Please design the piece that stops a flat lithium cell from rattling under the deck of a small indoor hovercraft.

The cell is 14 mm wide and has a soft foil pouch. Its top lies 5.0 mm below the flat underside of the deck; some owners' cells are thicker and leave only 4.3 mm. The bay is 14.6 mm wide. A removable clip, 8 mm wide along the cell, holds the cell up from below; centre your piece over it.

With the 5.0 mm gap the steady push on the cell should be 1 to 5 N, spread so that it doesn't dent the pouch. The piece must stay on the deck when the cell is changed. We build 250 craft a year, with one of these in each.

A gap that varies between 4.3 and 5.0 mm, and a pouch that must not be dented, call for a soft sponge. I take EPDM sponge of grade 2A1, 6.35 mm thick, with an adhesive back that keeps it on the deck.

In the 5.0 mm gap it is squeezed by 1.35 / 6.35 = 21%. The grade gives at most 35 kPa at 25%, so 12 x 10 mm presses with no more than 0.035 x 119 = 4.2 N. The thicker cell squeezes it by 32%, which it still takes.

The 12 mm width leaves 1.3 mm on each side of the bay for the sponge to bulge. The 10 mm length covers the clip's 8 mm, so the push passes straight down into it. A laser cuts the outline from sheet without a die; the corners have a 1 mm radius.

The part in build123d (millimetres):

```python
"""Cell pad."""

from build123d import *

PAD_W, PAD_L, PAD_CORNER, PAD_T = 12.0, 10.0, 1.0, 6.35

with BuildPart() as pad:
    with BuildSketch():
        RectangleRounded(PAD_W, PAD_L, PAD_CORNER)
    extrude(amount=PAD_T)

result = pad.part
```
